In a fan motor whose rotor turns outside the stator, one piece must hold the stator and both bearings in line. Distances run forward from the face that sits on the housing. Two 22 x 7 mm ball bearings lie at 0 to 7 and 53 to 60 mm. The stator core has a 28 mm bore and fills 25.5 to 55.5 mm. Its winding heads reach back to 10 mm, between radii of 18 and 36 mm, and need 2.5 mm of clearance inside and 3 mm behind. The housing offers a 30 mm centring pocket, four M4 screws on a 58 mm circle and, seen from behind, a cable hole at (27, 22), with one screw on the x axis. The cable runs in a grommet for a 9 mm hole in a 3 mm wall. On the winding heads a thermal switch reaches back to 6.5 mm, between two of the screws. The rotor's rim, 105.4 mm inside, ends at 5 mm, and dust should not enter there. The rotor weighs 2 kg and gives 0.3 Nm; 20,000 pieces a year.

Bearings and stator share one axis here, so disc and tube are a single A380 die-casting, with its seats turned true. The casting also carries winding heat to the housing.

Both bearing seats are 21.985 mm, a 0.015 mm press. The stator's press seat is 28.04 mm and ends at a shoulder. It begins 4 mm behind the front bearing; ahead of that the tube is only 27.9 mm, so pressing on the core does not squeeze the bearing seat. Behind the core the tube grows to 31 mm at most, which keeps 2.5 mm to the winding.

The disc is 3 mm thick. Four bosses, 7 mm high overall, give the M4 threads length and stop 3 mm short of the winding heads. A 104 mm lip reaches 4 mm into the rotor's rim with about 0.7 mm of gap, as a labyrinth. A 29.5 mm spigot centres the motor.

The part in build123d (millimetres):

```python
"""Stator flange. Here z runs rearward, and the face that sits on the housing is at z = 70."""

from build123d import *

ON_BASE = (Align.CENTER, Align.CENTER, Align.MIN)
SEAT_AT = 70
SEAT_R = 52
STACK_AT = 14.5
STACK = 30
TUBE_D = 28
CUP_AT = -6
HUB_L = 16
PRESS = 0.04
BEARING_W = 7
BEARING_SEAT = 21.985
MOTOR_BOLT_R, BOSS_H, DISC_T, LIP_AT, SPIGOT_D, SPIGOT_H = 29, 7, 3, 61, 29.5, 2
LEAD_HOLE, LEAD_HOLE_D = (27, 22), 9
BEARING_AT = CUP_AT + HUB_L
PILOT_D, PILOT_TO = TUBE_D - 0.1, BEARING_AT + BEARING_W + 4  # the stator grips behind the front bearing, and leaves its seat true


def flange_disc():
    """Disc, lip and screw bosses of the stator flange. The rotor's rim runs round the lip, as a labyrinth."""
    with BuildPart() as disc:
        with Locations((0, 0, LIP_AT)):
            Cone(SEAT_R, SEAT_R - 0.4, SEAT_AT - LIP_AT, align=ON_BASE)
            Cone(SEAT_R - 2.2, SEAT_R - 2.7, SEAT_AT - LIP_AT - DISC_T, align=ON_BASE, mode=Mode.SUBTRACT)
        with Locations((0, 0, SEAT_AT - BOSS_H)), PolarLocations(MOTOR_BOLT_R, 4):
            Cone(4, 4.4, BOSS_H - DISC_T, align=ON_BASE)
        fillet(disc.edges().group_by(Axis.Z)[-2].filter_by(GeomType.CIRCLE), 1)
        with Locations((*LEAD_HOLE, SEAT_AT - DISC_T)):
            Cylinder(LEAD_HOLE_D / 2, DISC_T, align=ON_BASE, mode=Mode.SUBTRACT)
    return disc.part


TUBE_BORE = [(9.8, SEAT_AT - BEARING_W), (9.3, STACK_AT + STACK), (9.8, BEARING_AT + BEARING_W)]  # cored from both ends
TUBE_NECK = [(15.1, STACK_AT + STACK), (15.5, SEAT_AT - DISC_T), (15.5, SEAT_AT)]

seat, pilot, tube, spigot, rear = BEARING_SEAT / 2, PILOT_D / 2, (TUBE_D + PRESS) / 2, SPIGOT_D / 2, SEAT_AT + SPIGOT_H
with BuildPart() as flange:
    add(flange_disc())
    Cylinder(TUBE_NECK[0][0], SEAT_AT, align=ON_BASE, mode=Mode.SUBTRACT)
    with BuildSketch(Plane.XZ):
        Polygon((pilot - 0.5, BEARING_AT), (pilot, BEARING_AT + 1.5), (pilot, PILOT_TO), (tube, PILOT_TO + 1), (tube, STACK_AT + STACK), *TUBE_NECK,
                (spigot, SEAT_AT), (spigot, rear - 0.5), (spigot - 0.5, rear), (seat + 0.3, rear), (seat, rear - 0.8), (seat, SEAT_AT - BEARING_W),
                *TUBE_BORE, (seat, BEARING_AT + BEARING_W), (seat, BEARING_AT + 0.8), (seat + 0.3, BEARING_AT), align=None)
    revolve(axis=Axis.Z)
    with Locations((0, 0, SEAT_AT)), PolarLocations(MOTOR_BOLT_R, 4):
        Hole(2, BOSS_H)

result = flange.part
```
